- Catches the waste under a DNA spin column; thrown away after use.
- Datum: the open end, depths measured down from it.
- The column hangs on the open end by a 10.8 mm shoulder. Below that, four ribs measure 8.8 across at the top and 8.73 at 3.5 deep; the barrel between them is 8.65 or less. Its outlet ends 25.9 deep and is 3.6 across.
- 650 µL of waste must stay off the outlet, even with the tube spun at 45°.
- Hangs by its top in 11.0 mm rotor and rack holes. Length up to 48 mm.
- At 17,900 x g the full column presses down with 285 N.
- Must hold 2 mL, show its contents and take a pen.
- Ethanol, guanidine salts, water. 10 million needed yearly.

The hole and the column leave a narrow gap for the wall: 10.8 mm outside and 9.3 at the mouth gives 0.75 mm. Clear medical PP, injection moulded, fills that and stands the liquids.

At 42 mm long the tube holds 2.6 mL. About 880 µL fits below the outlet upright and about 760 at 45°. To keep that room, the draft is only 0.3° inside and 0.4° outside.

A 12.8 mm rim, 1.5 high, hangs in the hole. With the tube's own weight it carries about 440 N, or 20 MPa on the 22 mm² of flat underside between its fillets.

A low bead 3.5 mm down narrows the bore to 9.05. It holds the tube on the core when the mould opens, and centres the column's ribs with about 0.16 mm a side.

The gate is at the dome, so melt runs evenly round the core. Its stub is sunk in a 0.2 mm dimple over a 0.9 mm floor. The writing patch stands 0.04 mm proud and runs out to the rim, so it draws.

The part in build123d (millimetres):

```python
"""Tube, drawn upside down: the open end is at z = 0 and the dome is up, so a depth in the brief is a height z here."""

import math
from build123d import *

LEAD_IN = 0.5  # at the mouth
EDGE_R = 0.15
TUBE_L = 42
TUBE_D, DOME_D = 10.8, 10.3  # for the 11.0 rotor hole of 1.5/2 mL tubes
TUBE_WALL = 0.7
RIM_D, RIM_H, RIM_FILLET = 12.8, 1.5, 0.25
TUBE_MOUTH_D, TUBE_BORE_D, TUBE_FLARE = 9.3, 9.25, 0.08  # before and past the hoop, and the lead-in's flare
HOOP_Z, HOOP_W, HOOP_RISE = 3.5, 0.6, 0.1  # a bead in the bore: it centres the column's ribs
DIMPLE_D, DIMPLE_DEPTH, GATE_D = 1.8, 0.2, 0.7
LENS_D, FLOOR_T = 2.4, 0.9  # the floor swells inward under the gate
PATCH_TOP, PATCH_FROM, PATCH_ARC = 21.5, -78, 100
PATCH_RISE = 0.04
ON_BASE = (Align.CENTER, Align.CENTER, Align.MIN)

dome_r = DOME_D / 2
dome_z = TUBE_L - math.sqrt(dome_r**2 - (DIMPLE_D / 2) ** 2)
inside_r = dome_r - TUBE_WALL
rim_root = (TUBE_D / 2, RIM_H)
with BuildPart() as tube:
    with BuildSketch(Plane.XZ) as section:
        with BuildLine():
            hoop = SagittaArc((TUBE_BORE_D / 2, HOOP_Z - HOOP_W / 2), (TUBE_BORE_D / 2, HOOP_Z + HOOP_W / 2), HOOP_RISE)
            wall = Polyline(
                hoop @ 0, (TUBE_MOUTH_D / 2, LEAD_IN), (TUBE_MOUTH_D / 2 + TUBE_FLARE, 0), (RIM_D / 2, 0),
                (RIM_D / 2, RIM_H), rim_root, (dome_r, dome_z))
            RadiusArc(wall @ 1, (DIMPLE_D / 2, TUBE_L), -dome_r)
            gate = Polyline((DIMPLE_D / 2, TUBE_L), (DIMPLE_D / 2 - DIMPLE_DEPTH, TUBE_L - DIMPLE_DEPTH),
                            (0, TUBE_L - DIMPLE_DEPTH), (0, TUBE_L - DIMPLE_DEPTH - FLOOR_T))
            inside = CenterArc((0, dome_z), inside_r, 0, math.degrees(math.acos(LENS_D / 2 / inside_r)))
            TangentArc(gate @ 1, inside @ 1, tangent=(1, 0))
            Line(inside @ 0, hoop @ 1)
        make_face()
        fillet(section.vertices().group_by(Axis.X)[-1], EDGE_R)
        fillet(section.vertices().sort_by_distance(rim_root)[0], RIM_FILLET)
        fillet(section.vertices().sort_by_distance(inside @ 1)[0], LENS_D / 2)
    revolve()
    # The gate's stub, sunk in the dimple
    with Locations((0, 0, TUBE_L - DIMPLE_DEPTH)):
        Cylinder(GATE_D / 2, DIMPLE_DEPTH, align=ON_BASE)
    # Writing patch: it runs out at the rim, so that it draws
    top_r = TUBE_D / 2 - (TUBE_D / 2 - dome_r) * (PATCH_TOP - RIM_H) / (dome_z - RIM_H)
    with BuildSketch(Plane.XZ.rotated((0, 0, PATCH_FROM))):
        Polygon((dome_r, RIM_H), (TUBE_D / 2 + PATCH_RISE, RIM_H), (top_r + PATCH_RISE, PATCH_TOP),
                (dome_r, PATCH_TOP), align=None)
    revolve(revolution_arc=PATCH_ARC)

result = tube.part
```
